- Job: screen the 5.8 GHz radio circuit from the audio circuit on the same board, in a pocket transmitter.
- Datum: the board's surface, at the centre of the radio area.
- Ground land on the board: a rectangle 11 x 15 mm over its outside, to which the shield is soldered in the reflow oven.
- Tracks cross the land's line at the middle of each side, in strips 4.2 mm wide on the short sides and 5.8 mm on the long ones. The shield may not touch them.
- A foam pad on the lithium cell lies 2.7 mm above the board; it should not be pressed.
- No opening may approach half a wavelength, 26 mm.
- No mechanical load beyond handling and drops.
- Required: 50,000 a year.

An open box of thin sheet is enough, because it carries no load. I choose 0.2 mm mild steel, tinned so that it solders well: cheap, and easy to stamp in a progressive tool.

The blank is a cross. Its four flaps fold down with an inside radius equal to the sheet's thickness and form an 11 x 15 mm box, 2 mm high. That leaves 0.7 mm to the foam pad. Drawing a closed box would need deeper tooling, and the folded corners can stay open: their narrow slits are no longer than the 2 mm walls.

Each wall has a notch 0.6 mm high at its middle, 4.2 mm wide on the short sides and 5.8 mm on the long ones, to bridge the tracks. The widest is about a ninth of the 52 mm wavelength, well below the half wave at which a slot radiates freely. The rest of each wall stands on the ground land and is soldered along it.

CAD program (CadQuery, mm):

```python
"""Radio shield. An open box of four flaps, standing on z = 0."""

import cadquery as cq

SHIELD_W = 11
SHIELD_L = 15
SHIELD_H = 2
SHIELD_T = 0.2
SHIELD_R = 0.2
SHIELD_NOTCH = (4.2, 5.8, 0.6)
UP = (True, True, False)


def strip(plane, across, along, thickness, radius):
    """A bent strip, open below and at both ends."""
    axis = "Y" if plane == "XZ" else "X"

    def block(width, height, r):
        size = (width, along) if axis == "Y" else (along, width)
        return (
            cq.Workplane("XY")
            .box(*size, height, centered=UP)
            .edges(f"|{axis} and >Z")
            .fillet(r)
        )

    outer = block(across, SHIELD_H, radius + thickness)
    inner = block(across - 2 * thickness, SHIELD_H - thickness, radius)
    return outer.cut(inner)


bend = SHIELD_R + SHIELD_T
shield = strip("XZ", SHIELD_W, SHIELD_L - 2 * bend, SHIELD_T, SHIELD_R).union(
    strip("YZ", SHIELD_L, SHIELD_W - 2 * bend, SHIELD_T, SHIELD_R)
)
for size in ((SHIELD_NOTCH[0], 2 * SHIELD_L), (2 * SHIELD_W, SHIELD_NOTCH[1])):  # each wall is relieved over the tracks
    shield = shield.cut(cq.Workplane("XY").box(*size, SHIELD_NOTCH[2], centered=UP))

result = shield
```
